When a driverless floor scrubber runs its nose into something, the thin front apron needs backing that carries the push into the frame. Measure from the steering axis and the floor. Two frame rails, 6 mm thick with inner faces 364 apart, have their lower edges at 215 height and end 130 ahead of the axis. The apron's inner face lies 200.5 ahead, flat for 45 each side, then curves (radius about 500) to lean back 17°, and turns down the sides from about 240 out.

At this height the steered drive's cables swing within a 175 radius. A 4 mm cable drops through at 128 left, 162 ahead, and two M8 screws above, at 207 each side and 146 ahead, are tightened from below. The stalled drive pushes with 1,200 N, at worst in the middle. We need 300 a year, for wet floors.

The push has to cross from the middle of the apron to two rails, so this is a short beam lying flat. I laser-cut it from 20 mm S235 plate and weld it under the rails, which it overlaps by 50 mm. No bending or tool is needed. The frame is powder-coated after welding, and the bar with it, against the wet.

Its front edge follows the apron 0.6 mm behind it, so the sheet is backed almost at once. The rear is cut to a 184 mm radius round the steering axis, clear of the cables. That leaves 15.9 mm in the middle, the weakest section. Taken as a simple beam, 1,200 × 370 / 4 = 111 N m on 20 × 15.9² / 6 = 843 mm³ gives 132 MPa, against a yield of 225 for S235 this thick. A crash at full speed is not covered.

The ends run out to 330 each side, to back the leaning part of the apron as well. Three 22 mm holes pass the cable and let a key reach the two screws.

The part in build123d (millimetres):

```python
"""Bumper bar, where it lies in the machine: x to the right, y ahead, z up from the floor. The steering axis stands at x = 0, y = 1060."""

import math
from build123d import *

UP = (0, 0, 1)
SIDES = (1, -1)  # right, left
SILL_Z = 320
FRAME_Z = 360
FRAME_T = 12
UNDER_Z = FRAME_Z - FRAME_T
BAR_X, BAR_Y, BAR_TOP, BAR_T, SWEEP_R, BAR_WAY = 330, 1140, 215, 20, 184, (-128, 1222)  # the bar behind the apron, clear of the steered drive
SKIRT_T = 3
BRACKET_BOLT = 26
DOOR_LINE = [(469, 490), (468, 725, 1500), (456, 862)]
APRON_HALF = [(455, 868), (418, 1170, 290), (120, 1262, 500)]
APRON_LINE = APRON_HALF + [(-x, *rest) for x, *rest in APRON_HALF[::-1]]
DOOR_BRACKETS, APRON_BRACKETS = (22, 352), (24, 474)  # along the line
STEER_Y = 1060


def level(z):
    return Plane.XY.offset(z)


def oblong(u0, u1, v0, v1, r=0):
    return [(u0, v0, r), (u1, v0, r), (u1, v1, r), (u0, v1, r)]


def path(points, closed=False):
    """A line through corners (u, v). A third number rounds the corner, or chamfers it if it is negative."""
    spots, cuts = [Vector(p[0], p[1]) for p in points], []
    for k, (spot, point) in enumerate(zip(spots, points)):
        r = point[2] if len(point) > 2 and (closed or 0 < k < len(points) - 1) else 0
        if not r:
            cuts.append((spot, None, spot))
            continue
        back, on = (spots[k - 1] - spot).normalized(), (spots[(k + 1) % len(spots)] - spot).normalized()
        half = math.acos(back.dot(on)) / 2
        reach = r / math.tan(half) if r > 0 else -r
        crown = spot + (back + on).normalized() * (r / math.sin(half) - r) if r > 0 else None
        cuts.append((spot + back * reach, crown, spot + on * reach))
    edges = []
    for k, (start, crown, end) in enumerate(cuts):
        if (end - start).length > 1e-6:
            edges.append(Edge.make_line(start, end) if crown is None else Edge.make_three_point_arc(start, crown, end))
        following = cuts[(k + 1) % len(cuts)][0]
        if (closed or k < len(cuts) - 1) and (following - end).length > 1e-6:
            edges.append(Edge.make_line(end, following))
    return Wire(edges)


def beside(points, distance):
    """The same corners, a distance to the left, with concentric radii."""
    spots, out = [Vector(p[0], p[1]) for p in points], []
    ways = [(b - a).normalized() for a, b in zip(spots, spots[1:])]
    for k, (spot, point) in enumerate(zip(spots, points)):
        before, after = ways[max(k - 1, 0)], ways[min(k, len(ways) - 1)]
        shift = Vector(0, 0, 1).cross(before + after) * (distance / (1 + before.dot(after)))
        r = point[2] - math.copysign(1, before.cross(after).Z) * distance if len(point) > 2 else 0
        out.append((spot.X + shift.X, spot.Y + shift.Y, r))
    return out


def plate(plane, outline, thickness, mode=Mode.ADD):
    extrude(plane * Face(path(outline, True)), thickness, dir=plane.z_dir, mode=mode)


def rods(plane, spots, d, length, mode=Mode.ADD):
    extrude([plane * Pos(u, v) * Face(Wire.make_circle(d / 2)) for u, v in spots], length, dir=plane.z_dir, mode=mode)


def holes(plane, spots, d, depth):
    rods(plane, spots, d, depth, Mode.SUBTRACT)


def along(line, distance, z, hand=1):
    """A plane on the outside of a skirt, so far along its middle line."""
    wire = path(line)
    point, way = wire.position_at(distance / wire.length), wire.tangent_at(distance / wire.length).cross(Vector(UP))
    point, way = Vector(hand * point.X, point.Y, z), Vector(hand * way.X, way.Y, 0)
    return Plane(point + way * SKIRT_T / 2, Vector(UP).cross(way), way)


BRACKETS = [along(DOOR_LINE, s, SILL_Z, hand) for hand in SIDES for s in DOOR_BRACKETS] + [along(APRON_LINE, s, z, hand) for s, z in zip(APRON_BRACKETS, (SILL_Z, UNDER_Z)) for hand in SIDES]
BRACKET_BOLTS = [p.offset(-SKIRT_T - BRACKET_BOLT).origin for p in BRACKETS]

with BuildPart() as bar:  # takes a knock on the apron into both rails
    plate(level(BAR_TOP - BAR_T), beside(APRON_LINE, SKIRT_T / 2 + 0.6), BAR_T)
    plate(level(0), oblong(-BAR_X, BAR_X, BAR_Y, 1400, 6), BAR_TOP, Mode.INTERSECT)
    holes(level(0), [(0, STEER_Y)], 2 * SWEEP_R, BAR_TOP)
    holes(level(0), [BAR_WAY] + [(p.X, p.Y) for p in BRACKET_BOLTS[6:]], 22, BAR_TOP)

result = bar.part
```
